- Turning backbone of one jaw in a sack gripper.
- Datum: middle of its length.
- Fourteen stainless tines of 14 mm diameter stand on it at 60 mm pitch, centred, all in one plane. They are welded on.
- A lever with a 50.2 mm bore sits 120 mm from the middle. An air cylinder pushes on it with up to 1,870 N, across the shaft and in the plane of the tines' roots.
- A stainless journal is welded to each end; the bearings are centred about 680 mm out.
- The supports' inner faces are 1,300 mm apart.
- It works over food sacks, in dust.
- 600 a year.

The cylinder's push bends this part more than the sack does: 1,870 N at 560 and 800 mm from the bearings gives about 620 N m. A tube of 50 × 4 mm takes that at 100 MPa. At an open tine hole next to the lever it would be about 150 MPa, and the welded tine fills that hole again. A solid bar would be nearly three and a half times as heavy on a moving jaw.

I use 304 tube, which welds to the tines and needs no paint that could chip into food. It is sawn to 1,260 mm, 20 mm short of each support, which leaves room for the journals' shoulders.

The tine holes are 14.2 mm and go through both walls, so each tine is held in both. They are drilled in a jig, which keeps the row in one plane.

CAD program (FreeCAD, mm):

```python
"""Jaw shaft."""

import FreeCAD as App
import Part
from FreeCAD import Vector

X, Y = Vector(1, 0, 0), Vector(0, 1, 0)
RAIL_L = 1300
JAW_TUBE = (50, 4)
JAW_TUBE_L = RAIL_L - 40
TINES, TINE_PITCH, TINE_D = 14, 60, 14  # cold-drawn bar


def rod(d, a, b):
    """A round feature from point a to point b."""
    way = b - a
    return Part.makeCylinder(d / 2, way.Length, a, way)


TINE_X = [(k - (TINES - 1) / 2) * TINE_PITCH for k in range(TINES)]
TINE_HOLES = [
    rod(TINE_D + 0.2, Vector(x, -JAW_TUBE[0] / 2 - 1, 0), Vector(x, JAW_TUBE[0] / 2 + 1, 0))
    for x in TINE_X
]

shaft = rod(JAW_TUBE[0], X * (-JAW_TUBE_L / 2), X * (JAW_TUBE_L / 2))
shaft = shaft.cut(rod(JAW_TUBE[0] - 2 * JAW_TUBE[1], X * -JAW_TUBE_L, X * JAW_TUBE_L))
shaft = shaft.cut(TINE_HOLES)

result = shaft
Part.show(result)
```
